- Fixes a glass mirror inside the lid of a powder compact, and should keep the pieces together if the glass breaks.
- Mirror: 70 × 72 × 1.1 mm, corners R1, 14 g, silvered on the back. Its centre is the datum.
- Behind it lies the flat inside of an ABS lid, which bows slightly each time the catch snaps.
- Nothing may show or stick out round the glass.
- Between the lid and the highest powder there is 2.7 mm, glass included, and the glass must stay clear of the powder.
- Placed by hand; 100,000 a year.

The bond must be thin, hidden and a little elastic, since glass and ABS move differently. Double-sided PET tape gives all three and needs no curing time.

A 60 mm square would leave 5 mm to the mirror's sides and 6 mm to its front and rear edges, so a piece laid slightly askew by hand would still stay out of sight. But it would back only 3,600 of about 5,040 mm² of glass, or 71%. Splinters that break off wholly within the outer band would not be held, and could drop into powder that goes on the face. So the tape measures 68 × 70 mm. That backs 94% and leaves 1 mm all round, which is enough to keep it hidden only if it is laid on the back of the glass first, where the edges of both can be seen; so it must go on the glass before the glass goes into the lid. Only slivers within that last 1 mm, or 2.2 mm at the rounded corners, are not held, and these can still drop into the powder.

At 0.2 mm thick it leaves 1.4 mm of air between glass and powder. The piece is cut from the roll on a steel-rule die, with 3 mm corners that suit the bent rule and do not lift as a sharp point would.

CAD program (OpenSCAD, mm):

```openscad
// Mirror tape.

$fn = 96;

tape_w = 68;  // 1 mm inside the mirror's edge all round
tape_l = 70;
tape_t = 0.2;
film_r = 3;

linear_extrude(tape_t)
    offset(r = film_r)
        square([tape_w - 2 * film_r, tape_l - 2 * film_r], center = true);
```
